- This is the fixed axle on which a carrier's track sprocket turns.
- Datum: the end face of the frame tube that holds it; distances run outward. The tube is 70 × 5 mm, its 60 mm bore true within 0.3.
- A 6012 bearing (60 × 95 × 18) sits from 46 to 64 mm and floats. A 6208 (40 × 80 × 18) sits from 342 to 360 and locates the wheel.
- A 60 mm shaft seal runs between 9.5 and 17.5 mm.
- A washer with an M12 screw holds the outer bearing's inner ring.
- Loads: 4.1 kN from the track at 203 mm, and 5.4 kN from a drive chain at 13 mm, at worst in one direction.
- The wheel goes on from outside, complete with its bearings. Mud. 120 a year.

Bending peaks just outside the frame tube. There the two pulls add up to 4.1 × 0.197 + 5.4 × 0.007 = 0.85 kN·m, which on 60 mm gives 40 MPa. S355 bar carries that with ease, so the bearings and the seal set the diameters, not the strength.

Everything is turned. A 59.5 mm shank reaches 75 mm into the tube and still enters at the bore's lower limit. A 70 mm collar, 6 mm thick, stops against the tube's end and matches its outside for the weld. A 3 mm fillet eases the step to the 60 mm seat, and ends just before the seal.

As the collar is flush with the tube, the weld lies in a groove: a 3 mm chamfer on the collar's edge at the tube. The joint carries 4.1 × 0.203 + 5.4 × 0.013 = 0.90 kN·m. A weld that just fills a 0.8 mm chamfer, like those on the other edges, would see 300 MPa; one 3 mm deep sees 89 MPa. Inside the groove, 2 mm of the collar's face still meets the tube's end.

Beyond the inner bearing the axle tapers to 48 mm, as the bending falls. The 60 mm bearing therefore slides over it freely until it reaches its seat. The 48 mm end is the shoulder for the 40 mm seat.

The axle ends 0.5 mm inside the outer bearing's face, so the washer clamps the ring and not the axle. The M12 thread is 30 mm deep.

The model, in OpenSCAD:

```openscad
// Drive axle. z runs outward from its inner end, 75 mm inside the frame tube; the tube's end face, the brief's datum, is at z = 75.

$fn = 96;
eps = 0.01;

PLATE = 6;
THICK = 10;
AXLE_TUBE = [70, 5];
COARSE = 1.75;  // M12
TAP_DRILL = 10.2;
TRACK_Y = 560;
STRAND_Y = 156;
BEARING_W = 18;
BEARING = [40, 52.6, 69, 80];  // 6208-2RS, which locates the wheel: bore, inner ring, seal, outside
ROOT_BEARING = [60, 71.3, 86.5, 95];  // 6012-2RS, which floats on the axle
WEB_GAP = 2 * STRAND_Y - THICK;
// outsides of the sprocket's two web plates, from the middle of the vehicle: the inner bearing starts at one, the outer bearing ends at the other
WEB_IN = TRACK_Y - WEB_GAP / 2 - PLATE;
WEB_OUT = TRACK_Y + WEB_GAP / 2 + PLATE;
AXLE_ROOT = 282;
AXLE_COLLAR = 357;
AXLE_SHANK = 59.5;
AXLE_NECK = 48;
AXLE_FILLET = 3;

// radius and outer end of each step
shank_r = AXLE_SHANK / 2;
shank_end = AXLE_COLLAR - AXLE_ROOT;
collar_r = AXLE_TUBE[0] / 2;
collar_end = shank_end + PLATE;
root_r = (ROOT_BEARING[0] - 0.02) / 2;
root_end = WEB_IN + BEARING_W + 3 - AXLE_ROOT;
neck_r = AXLE_NECK / 2;
neck_end = WEB_OUT - BEARING_W - AXLE_ROOT;
seat_r = (BEARING[0] - 0.02) / 2;
axle_end = WEB_OUT - 0.5 - AXLE_ROOT;

END_TAP = 30;
LEAD_IN = 0.8;
WELD_GROOVE = 3;  // chamfer on the collar's edge at the frame tube; the weld fills it

// A blind tapped hole on the axis, down from the face at z.
module tapped_end(d, depth, z) {
    r = TAP_DRILL / 2;
    deep = depth + 3 * COARSE;
    tip = deep + r / tan(59);
    translate([0, 0, z])
        rotate_extrude()
            polygon([
                [0, eps], [d / 2, eps], [d / 2, -depth],
                [r, -depth], [r, -deep], [0, -tip]
            ]);
}

// Outline (radius, z) of an axle, which has a weld groove at its collar and tapers from the root bearing to the outer bearing's shoulder.
module axle_outline() {
    polygon(concat(
        [
            [0, 0],
            [shank_r - LEAD_IN, 0],
            [shank_r, LEAD_IN],
            [shank_r, shank_end],
            [collar_r - WELD_GROOVE, shank_end],
            [collar_r, shank_end + WELD_GROOVE],
            [collar_r, collar_end - LEAD_IN],
            [collar_r - LEAD_IN, collar_end]
        ],
        [
            for (i = [0 : 24])
                let (a = 270 - 90 * i / 24)
                [root_r + AXLE_FILLET * (1 + cos(a)), collar_end + AXLE_FILLET * (1 + sin(a))]
        ],
        [
            [root_r, root_end - LEAD_IN],
            [root_r - LEAD_IN, root_end],
            [neck_r, neck_end - LEAD_IN],
            [neck_r - LEAD_IN, neck_end],
            [seat_r, neck_end],
            [seat_r, axle_end - LEAD_IN],
            [seat_r - LEAD_IN, axle_end],
            [0, axle_end]
        ]
    ));
}

difference() {
    rotate_extrude() axle_outline();
    tapped_end(12, END_TAP, axle_end);
}
```
